This part closes the rear of a slider's motor cover, a tube of 100 × 50 mm with 3 mm corners and 2.5 mm walls, and lets the motor's two leads out. With the tube's centre as datum, there are M3 threads at ±46 mm across and ±21 mm up. The leads, 5 and 4.5 mm thick, leave at 23 and 35 mm to one side, both 17.5 mm below the centre, through a rubber grommet that rests on the tube's floor. Their plugs, 10 and 14 mm square, are already fitted when the cover goes on. It carries only the pull on the leads, but the thicker lead brings the motor 200 V, so the plate must be earthed to the tube through its screws; 3,000 are needed a year.

A flat plate is enough, so it is laser-cut from 5052 sheet, tumbled to take off sharp edges, and anodised. The anodic film insulates, so it is then spot-faced off round each screw hole, 7 mm across on the outer face, and the 5.6 mm screw heads earth the plate. At 2 mm it is stiff between its four screws and gives the grommet's groove a firm edge.

The outline follows the tube, 100 × 50 mm with 3 mm corners, and 3.4 mm holes clear the M3 screws.

The leads come with their plugs on, so a closed hole would have to be large enough for a 14 mm plug. A notch open at the lower edge lets the leads in sideways instead. It is centred between them, 21 mm wide and 12.5 high, which leaves rubber all round both.

The notch's upper corners have a 4 mm radius, so the grommet fills them. At its mouth 1 mm radii keep the edge from cutting the rubber as it is pushed in.

The model, in FreeCAD:

```python
"""End cover, seen from outside: x runs across and y up, and the tube's centre is at (0, AXIS_Z).
Names in Y and Z are the slider's directions, here x and y."""

import FreeCAD as App
import Part
from FreeCAD import Vector

AXIS_Z = 26
CLEARANCE = {2.5: 2.9, 3: 3.4, 4: 4.5, 5: 5.5}
DECK_W = 100
EDGE_R = 3
COVER_H = 50
END_T = 2
END_SCREW_PITCH = (92, 42)
LEAD_Y = (23, 35)
NOTCH_W = 21
NOTCH_Z = 13.5
NOTCH_R = 4
NOTCH_Y = sum(LEAD_Y) / 2
SIDES = (-1, 1)
END_SCREWS = [(s * END_SCREW_PITCH[0] / 2, AXIS_Z + e * END_SCREW_PITCH[1] / 2) for s in SIDES for e in SIDES]


def plate(corners, thickness):
    """A plate on the XY plane through corners (u, v, radius)."""
    points = [Vector(u, v, 0) for u, v, radius in corners]
    solid = Part.Face(Part.makePolygon(points + points[:1])).extrude(Vector(0, 0, thickness))
    for u, v, radius in corners:
        middle = Vector(u, v, thickness / 2)
        edges = [e for e in solid.Edges if e.CenterOfMass.distanceToPoint(middle) < 1e-3]
        solid = solid.makeFillet(radius, edges)
    return solid


def end_cover_plan():
    y, z0, z1 = DECK_W / 2, AXIS_Z - COVER_H / 2, AXIS_Z + COVER_H / 2
    left, right = NOTCH_Y - NOTCH_W / 2, NOTCH_Y + NOTCH_W / 2
    return [(-y, z0, EDGE_R), (left, z0, 1), (left, NOTCH_Z, NOTCH_R), (right, NOTCH_Z, NOTCH_R), (right, z0, 1), (y, z0, EDGE_R), (y, z1, EDGE_R), (-y, z1, EDGE_R)]


cover = plate(end_cover_plan(), END_T)
for x, y in END_SCREWS:
    cover = cover.cut(Part.makeCylinder(CLEARANCE[3] / 2, END_T + 2, Vector(x, y, -1)))

result = cover
Part.show(result)
```
